Please draw the rear skin of a pallet stop. The stop is a hollow arm that sticks out from a floor guide, and a pallet is pushed against its front with up to 1 kN, 600 mm out.

Take y outward from the station's middle and x forward. The stop's front is a channel, open to the rear, from 7 to 85 mm above the floor, with its face at x = -605. Its back and tip are cut to suit your piece. The channel is screwed to the guide's side at y = 390. Your piece also runs inward behind the guide's end plate, whose rear face is at x = -680. That plate has two M8 threads at y = 318, 29 and 63 mm up.

The stop must reach at least y = 600 and stay inside 720. Feet and trucks pass its tip. 240 a year.

One folded strip can close the channel's back and tip and also reach the end plate. I make it from 3 mm S235, laser cut, 78 mm high like the channel, then welded to it and coated together.

It lies flat on the plate at x = -680 and runs straight from y = 285 to 590. Two 9 mm holes take the M8 screws. A fold of about 45° then leads to y = 645, and a second turns the end forward, flush with the stop's face. The slanted corner gives a foot less to catch on than a square one. The front end's upper and lower corners are cut to a 6 mm radius, the same as the outside of the channel's folds. Square ones would stand 2.5 mm out past those folds, just where feet pass.

The strip is the rear flange of a box. At the guide, 1 kN with a 210 mm lever gives 210 Nm. Over 75 mm between the two skins that is 2.8 kN, or 12 MPa in 234 mm² of steel. The short length behind the guide only steadies the stop; the screws in the guide's side take the knock.

The model, in CadQuery:

```python
"""Stop strap."""

import cadquery as cq

Z = cq.Vector(0, 0, 1)
BOTH = (1, -1)


def inset(corners, t):
    """The line that runs t to the left of the given one."""
    points = [cq.Vector(*c) for c in corners]
    lefts = [Z.cross((b - a).normalized()) for a, b in zip(points, points[1:])]
    lefts = [lefts[0], *((a + b) * (1 / (1 + a.dot(b))) for a, b in zip(lefts, lefts[1:])), lefts[-1]]
    return [(p.x + n.x * t, p.y + n.y * t) for p, n in zip(points, lefts)]


BASE_END = 675
BASE_SIDE = 282
GUIDE_T = 3
GUIDE_END = BASE_END - GUIDE_T
TAIL_T = 8
STOP_FRONT, STOP_TIP, STOP_KNEE, STOP_NOSE, STOP_Z = -605, 645, 590, -626, (7, 85)
STOP_BOLT_CLEAR, STOP_BOLT_Y, STOP_BOLT_PITCH = 9, 318, 34  # M8
STOP_MID = sum(STOP_Z) / 2


def stop_screws():
    return [(STOP_BOLT_Y, STOP_MID + step * STOP_BOLT_PITCH / 2) for step in BOTH]


STOP_BACK = -GUIDE_END - TAIL_T - GUIDE_T
STOP_LINE = [(STOP_FRONT, STOP_TIP), (STOP_NOSE, STOP_TIP), (STOP_BACK, STOP_KNEE), (STOP_BACK, BASE_SIDE + 3)]
STOP_INSIDE = inset(STOP_LINE, GUIDE_T)

strap = (
    cq.Workplane("XY", origin=(0, 0, STOP_Z[0]))
    .polyline(STOP_LINE + STOP_INSIDE[::-1])
    .close()
    .extrude(STOP_Z[1] - STOP_Z[0])
)

# bent at an inside radius of the sheet's thickness
for line, radius in ((STOP_LINE, 2 * GUIDE_T), (STOP_INSIDE, GUIDE_T)):
    for x, y in line[1:-1]:
        strap = strap.edges(cq.selectors.NearestToPointSelector((x, y, STOP_MID))).fillet(radius)

strap = strap.edges("|Y and >X").fillet(2 * GUIDE_T)  # the front end's corners, as round as the channel's folds

holes = (
    cq.Workplane("YZ", origin=(STOP_BACK, 0, 0))
    .pushPoints(stop_screws())
    .circle(STOP_BOLT_CLEAR / 2)
    .extrude(GUIDE_T)
)

result = strap.cut(holes)
```
